This bracket hangs the front of a server rail on the rack post. Lengths run rearward from the rail's front face, depths inward from the line of the post's holes, heights from mid-height.

- Post: outer face at 6.2 mm; its inner edge lies up to 8.35 mm deep.
- Two pegs with 3 mm tails, 15.875 mm above and below.
- Fixed channel: 43.6 mm high, from 33 mm on, near face of its web 8.6 mm deep. Four 3.1 mm holes, 9 mm above and below, at 40 and 57 mm.
- The slide passes 10.2 mm deep and runs forward to 10.5 mm.
- A 1.2 mm hook swings at mid-height, down to the hole line, on a pin at 3.2 mm, 8 mm deep. Its spring's leg needs a rest 2.45 mm short of the pin's depth, just below the hook.
- A cover with 1 mm sides, 38.2 mm apart inside, must stay on for good.

The pegs carry 200 N downward. 200,000 a year, in dry air.

The bracket has to turn the corner from the post's face to the channel inside the opening, so I fold it from one piece of 1.5 mm S355 in a progressive die and zinc plate it.

The end plate takes the pegs, with a 1.6 mm slot for the hook and a ledge beside it for the spring's leg. The web's near face lies 8.4 mm deep, just past the deepest post edge. From there a 35 mm wide tongue steps 1.3 mm back toward the post and lies under the channel's web, where four rivets hold it. At the step, 200 N on a 20 mm lever gives 4 N·m, only about 13 MPa across that width.

A plain bend between end plate and web does not clear the deepest post edge. Its 1.2 mm inside radius starts 7.2 mm deep, so a square edge at 8.35 mm would hold the end plate about 0.9 mm off the post. I therefore have a round groove coined along the inside of this bend. In the folded piece it is 1.9 mm wide and 0.6 mm deep, where the edge needs 0.46 mm; a groove 3 mm wide would run into the bends of the sides. Window and slot leave 27.5 mm of the bend, and at 0.9 mm thick that takes the 200 N at about 8 MPa in shear.

The web's far face sits 0.2 mm below the channel's, so two embossed pads make up the difference where the slide runs forward. The sides are folded up to stiffen the web. A lug on each edge of the end plate is staked into the cover's side, which holds it without welding or screws.

The model, in CadQuery:

```python
"""Front bracket. Its two lugs are staked: they swell into the cover's dovetail slots and spread over its sides.

It lies on its rack side: x runs down the rack from mid-height, y rearward from the rail's front face,
and z inward, with the line of the post's holes at z = 4.9."""

from math import cos, radians, sin
import cadquery as cq

HALF_U = 21.8
PEG_X, PEG_Z = 31.75 / 2, 4.9  # outer holes of one unit; the post's inner edge lies 7.55 above them, 8.35 at most
FRONT_POST = 6.2
PLATE, PLATE_R = 1.5, 1.2
CORNER = PLATE + PLATE_R
GROOVE_R = 0.95  # groove inside the end plate's bend, 0.6 deep; the deepest post edge needs 0.46
FACE = FRONT_POST - PLATE
WEB_Z, SIDE_TOP = 13.3, 19.5  # underside of the bracket's web, top of its sides
FRONT_HALF = 19.05
TONGUE_HALF = 17.5
FRONT_WEB_END = 24
FRONT_SIDE_END = 32.5
TONGUE_END = 64
PADS, PAD = [(-14, 15.5), (14, 15.5)], (2, 10, 0.2)  # embosses as (width, length, height); these rise away from the post, level with the fixed channel
TONGUE_RIB_AT, TONGUE_RIB = (0, 48), (4, 24, -1.5)
LUG_Z, LUG_W = 6.5, 3  # staked lugs hold the cover
FIXED_Z = 13.5
FRONT_RIVETS = [(x, y) for x in (-9, 9) for y in (40, 57)]
HOLE = 3.1
COVER_HALF = 20.1
PIN_D = 3
FRONT_PIVOT = (FACE - PIN_D / 2, 12.9)  # the end face backs the front pin on both sides of the hook
SLOT_Z = 4.7
COIL_WIRE = 0.8
COIL_R = 2.05


def joggle(section, way, step, angle):
    """Two bends that set the sheet down by step, drawn along its top (way 1) or back along its underside (way -1)."""
    across, down = way * sin(radians(angle)), -way * (1 - cos(radians(angle)))
    slope = (step - (2 * PLATE_R + PLATE) * (1 - cos(radians(angle)))) / sin(radians(angle))
    return (
        section.tangentArcPoint((CORNER * across, CORNER * down))
        .line(way * slope * cos(radians(angle)), -slope * across)
        .tangentArcPoint((PLATE_R * across, PLATE_R * down))
    )


def emboss(wide, long, radius, high, taper):
    """A rib with sloping flanks, standing on the origin."""
    return (
        cq.Workplane("XY")
        .sketch()
        .rect(wide, long)
        .vertices()
        .fillet(radius)
        .finalize()
        .extrude(high, taper=taper)
    )


# End face and web
body = (
    cq.Workplane("YZ")
    .moveTo(FACE, 0)
    .vLineTo(WEB_Z - PLATE_R)
    .tangentArcPoint((CORNER, CORNER))
    .hLineTo(FRONT_WEB_END)
    .vLine(-PLATE)
    .hLineTo(FACE + CORNER)
    .tangentArcPoint((-PLATE_R, -PLATE_R))
    .vLineTo(0)
    .close()
    .extrude(FRONT_HALF, both=True)
)

# Groove along the inside of the bend, for the post's square edge; it stops short of the bends of the sides
body = body.cut(
    cq.Workplane("YZ")
    .center(FRONT_POST + PLATE_R / 2, WEB_Z - PLATE_R / 2)
    .circle(GROOVE_R)
    .extrude(HALF_U, both=True)
)

# Lugs, swollen into the dovetail slots and spread over the cover's sides
lugs = (
    cq.Workplane("YZ")
    .polyline([
        (FACE, LUG_Z - LUG_W / 2 - 0.5),
        (FRONT_POST, LUG_Z - LUG_W / 2),
        (FRONT_POST, LUG_Z + LUG_W / 2),
        (FACE, LUG_Z + LUG_W / 2 + 0.5),
    ])
    .close()
    .extrude(COVER_HALF, both=True)
)
heads = (
    cq.Workplane("XY", origin=(0, FRONT_POST - 1, LUG_Z))
    .pushPoints([(side * (COVER_HALF + 0.25), 0) for side in (-1, 1)])
    .box(0.5, 2, LUG_W + 1.6)
)
body = body.union(lugs).union(heads)

# Bends of both sides; their legs run 1 mm up into the side plates
start, foot = FACE + CORNER + 0.4, WEB_Z + CORNER
flat = HALF_U - CORNER
bends = (
    cq.Workplane("XZ", origin=(0, FRONT_WEB_END, 0))
    .moveTo(-flat, WEB_Z)
    .hLineTo(flat)
    .tangentArcPoint((CORNER, CORNER))
    .vLine(1)
    .hLine(-PLATE)
    .vLine(-1)
    .tangentArcPoint((-PLATE_R, -PLATE_R))
    .hLineTo(-flat)
    .tangentArcPoint((-PLATE_R, PLATE_R))
    .vLine(1)
    .hLine(-PLATE)
    .vLine(-1)
    .tangentArcPoint((CORNER, -CORNER))
    .close()
    .extrude(FRONT_WEB_END - start)
)

# Side plates, rounded at all corners off the bend line
side_plate = (
    cq.Workplane("YZ", origin=(HALF_U - PLATE, 0, 0))
    .polyline([
        (start, foot),
        (FRONT_WEB_END + 2, foot),
        (FRONT_WEB_END + 5, 12),
        (FRONT_SIDE_END, 12),
        (FRONT_SIDE_END, SIDE_TOP),
        (start, SIDE_TOP),
    ])
    .close()
    .extrude(PLATE)
    .edges("|X")
    .filter(lambda e: abs(e.Center().z - foot) > 0.01)
    .fillet(1.5)
)
body = body.union(bends).union(side_plate).union(side_plate.translate((PLATE - 2 * HALF_U, 0, 0)))

# The tongue steps down under the fixed channel
step = WEB_Z + PLATE - FIXED_Z
tongue_flat = TONGUE_END - FRONT_WEB_END - 7.25
tongue = cq.Workplane("YZ").moveTo(FRONT_WEB_END, WEB_Z + PLATE).hLine(3)
tongue = joggle(tongue, 1, step, 20).hLine(tongue_flat).vLine(-PLATE).hLine(-tongue_flat)
tongue = joggle(tongue, -1, step, 20).hLine(-3).close().extrude(TONGUE_HALF, both=True)
body = body.union(tongue)

# Peg holes
body = body.cut(
    cq.Workplane("XZ")
    .pushPoints([(-PEG_X, PEG_Z), (PEG_X, PEG_Z)])
    .circle(HOLE / 2)
    .extrude(-FRONT_POST)
)

# Hook slot
ledge = FRONT_PIVOT[1] - (COIL_R + COIL_WIRE / 2)  # the spring's leg bears on this ledge
body = body.cut(
    cq.Workplane("XZ")
    .polyline([
        (-0.8, SLOT_Z),
        (0.8, SLOT_Z),
        (0.8, ledge),
        (4.8, ledge),
        (4.8, SIDE_TOP),
        (-0.8, SIDE_TOP),
    ])
    .close()
    .extrude(-8.5)
)

# Rivet holes
body = body.cut(
    cq.Workplane("XY", origin=(0, 0, FIXED_Z))
    .pushPoints(FRONT_RIVETS)
    .circle(HOLE / 2)
    .extrude(-2 * PLATE)
)

# Pads rise from the web, the tongue's rib hangs below it
wide, long, high = PAD
pad = emboss(wide + 2 * high, long + 2 * high, 0.9 + high, high, 45)
for x, y in PADS:
    body = body.union(pad.translate((x, y, WEB_Z + PLATE))).cut(pad.translate((x, y, WEB_Z)))

wide, long, high = TONGUE_RIB
rib = emboss(wide, long, 0.9, -high, -45)
x, y = TONGUE_RIB_AT
body = body.union(rib.translate((x, y, FIXED_Z - PLATE + high))).cut(rib.translate((x, y, FIXED_Z + high)))

# Sight window beside the upper peg, toward the hook
window = (
    cq.Workplane("XY", origin=(0, 0, WEB_Z - CORNER))
    .polyline([(-10, 0), (-5, 0), (-5, 10), (-8, 13.5), (-10, 13.5)])
    .close()
    .extrude(2 * CORNER)
)

result = body.cut(window)
```
